Design the piston rod for a compact air cylinder; 20,000 a year. Zero is its outer tip.

It slides in a 12 mm lined bush and a rubber seal with a wiper. With the rod fully in, the wiper's cover begins 4.5 mm behind the tip. The inner end stands in a socket of the 6061-T6 piston, 12 mm H7 and 1.5 mm deep, whose flat floor lies at 35.2 mm. A countersunk M5 screw comes through that floor, reaches 8.4 mm beyond it towards the tip, and is drawn up to 5 kN. An O-ring 5 × 1.5 round the screw has to stop air between rod and piston.

The user's tool is held by an M6 screw up to 11 mm long in the tip, and a 10 mm spanner must hold the rod meanwhile. Air pushes with up to 804 N, and end impacts reach 3 kN along the rod, which squeezes the piston's bumper by 0.55 mm. There is no side load.

The sliding surface decides the material. Piston-rod bar in C45 is sold ground, hard chromed and polished at 12 f7, so I cut it to 35.2 mm and machine only the ends and the flats.

The tip has an M6 thread 12 mm deep. The two flats, 10 mm apart, are 3.5 mm long and so end 1 mm before the cover at rest; an edge running under the wiper would cut it. The hardest landing takes the rod 0.55 mm further in, which leaves 0.45 mm; this is to be tested. The edge of 4 mm flats would run 0.05 mm under the wiper there. With a wide tool on, only a spanner under 3.5 mm thick fits. The seal is fitted over the tip, so a fitting cone in the M6 thread must fill out the flats meanwhile.

The inner end has an M5 thread below a round recess, 8.6 mm across and 1.15 mm deep. The O-ring lies in it and is squeezed by 23%. The steel round the recess has about 43 mm², so screw and impact together press on the piston with at most 8000 / 43 = 186 MPa, which 6061-T6 bears. The two drillings, 15 and 13 mm deep, leave over 5 mm of solid steel between their points, so no air can pass through the rod.

CAD program (CadQuery, mm):

```python
"""Rod. Tip at z = 0, the piston's end at z = ROD_L."""

import math
import cadquery as cq

STROKE = 15
TRAVEL = STROKE + 0.3  # bumper to bumper: the stroke is sold as +1 / -0
LIP = 1.6  # from the cylinder body's front face to the circlip that holds the front cover
CLIP_T = 1.5
LEAD = 0.3  # edges that go first into a bore
ORING_SLOT = 2
FRONT_LAND = 1.5
INNER_LAND = 0.8
FRONT_FLANGE = FRONT_LAND + ORING_SLOT + INNER_LAND
SPIGOT_L = 1.8
ROD_SIZE = 12
ROD_D = ROD_SIZE - 0.025  # 12 f7
ROD_PROUD = 7  # retracted
ROD_CHAMFER = 0.8
ROD_M = 6
ROD_THREAD_DEEP = 12
ROD_CORE, ROD_CORE_DEEP, DRILL_POINT = 5, 15, 140
ROD_CSK = 6.8
FLATS, FLATS_L = 10, 3.5  # for a 10 mm spanner; clear of the wiper at the hardest landing
SCREW_M = 5
SCREW_CORE, SCREW_THREAD_DEEP, SCREW_CORE_DEEP = 4.2, 10.5, 13  # in the rod
SCREW_GLAND_D, SCREW_GLAND_DEEP = 8.6, 1.15  # in the rod's end, 23% squeeze
POCKET_DEEP = 1.2
SOCKET_DEEP = 1.5  # 12 H7, centres the piston on the rod
BUMPER_PROUD = 1
FRONT_FLANGE_AT = LIP + CLIP_T
FRONT_STOP_AT = FRONT_FLANGE_AT + FRONT_FLANGE + SPIGOT_L
PISTON_AT = FRONT_STOP_AT + TRAVEL + BUMPER_PROUD
ROD_END_AT = PISTON_AT + POCKET_DEEP + SOCKET_DEEP
ROD_L = ROD_PROUD + ROD_END_AT

slope = math.tan(math.radians(DRILL_POINT / 2))
profile = [
    # M6 for the user's tool
    (0, ROD_CORE_DEEP + ROD_CORE / 2 / slope),
    (ROD_CORE / 2, ROD_CORE_DEEP),
    (ROD_CORE / 2, ROD_THREAD_DEEP),
    (ROD_M / 2, ROD_THREAD_DEEP),
    (ROD_M / 2, (ROD_CSK - ROD_M) / 2),
    (ROD_CSK / 2, 0),
    # outside
    (ROD_D / 2 - ROD_CHAMFER, 0),
    (ROD_D / 2, ROD_CHAMFER),
    (ROD_D / 2, ROD_L - LEAD),
    (ROD_D / 2 - LEAD, ROD_L),
    # M5 for the piston screw, under its O-ring's gland
    (SCREW_GLAND_D / 2, ROD_L),
    (SCREW_GLAND_D / 2, ROD_L - SCREW_GLAND_DEEP),
    (SCREW_M / 2, ROD_L - SCREW_GLAND_DEEP),
    (SCREW_M / 2, ROD_L - SCREW_THREAD_DEEP),
    (SCREW_CORE / 2, ROD_L - SCREW_THREAD_DEEP),
    (SCREW_CORE / 2, ROD_L - SCREW_CORE_DEEP),
    (0, ROD_L - SCREW_CORE_DEEP - SCREW_CORE / 2 / slope),
]
rod = cq.Workplane("XZ").polyline(profile).close().revolve(360, (0, 0), (0, 1))

# spanner flats
flats = (
    cq.Workplane("XY")
    .rarray(1, FLATS + ROD_SIZE, 1, 2)
    .rect(ROD_SIZE, ROD_SIZE)
    .extrude(FLATS_L)
)

result = rod.cut(flats)
```
